- Fingers must not reach the pinion and chain of a push unit from behind. This piece closes that opening.
- The opening lies between two upright steel cheeks, each 15 thick and 68 apart. Their rear edges are flush and can be tapped.
- Heights from the base plate: the cheeks run from 0 to 268, and a sheet column shell starts at 270.
- The chain passes about 30 mm in front of the cheeks' rear edges.
- Someone may lean on it with 250 N.
- It comes off to inspect and grease the chain, with ordinary hand tools.
- Indoors, with some oil mist. 20 a year.

A flat plate is enough, because the cheeks' edges already lie in one plane. I cut it by laser from 2 mm DC01 and paint it, with no bends.

It is 98 wide, flush with the outer faces of both cheeks, and 266 high. That leaves 1 mm below it and 3 mm above, so it drops into place without scraping the base plate or the shell's lower edge.

Leaning on it with 250 N at mid-gap bends a strip 68 wide by 250 × 68 / 4 = 4,250 Nmm, about 94 MPa. It can't reach the chain 30 mm behind.

Four M6 button screws go into the middle of the cheeks' edges, 41.5 either side of centre and at heights 90 and 210. With 15 mm cheeks that leaves 4.5 mm of metal beside each thread. The holes are 6.6, and the corners are rounded 3.

The model, in CadQuery:

```python
"""Pinion cover. y is the height above the floor; the top of the base plate is at y = 570."""

import cadquery as cq

CLEAR = {3: 3.4, 4: 4.5, 5: 5.5, 6: 6.6, 8: 9, 10: 11, 12: 13.5, 16: 17.5}
DECK_Z = 555
THIN_T = 2
BASE_T = 15
BASE_Z = DECK_Z + BASE_T
COLUMN_Z = (840, 1587)
GUIDE_GAP, GUIDE_T, CHEEK_T = 44, 12, 15
GUIDE_FACE = GUIDE_GAP / 2 + GUIDE_T
CHEEK_Z = (BASE_Z, COLUMN_Z[0] - 2)
PINION_COVER_SCREWS = [(s * (GUIDE_FACE + CHEEK_T / 2), z) for s in (-1, 1) for z in (660, 780)]


def make_pinion_cover():
    return (
        cq.Workplane("XY")
        .moveTo(0, sum(CHEEK_Z) / 2)
        .rect(2 * (GUIDE_FACE + CHEEK_T), CHEEK_Z[1] - CHEEK_Z[0] - 2)
        .extrude(THIN_T)
        .edges("|Z")
        .fillet(3)
        .faces(">Z")
        .workplane(origin=(0, 0, 0))
        .pushPoints(PINION_COVER_SCREWS)
        .hole(CLEAR[6])
    )


result = make_pinion_cover()
```
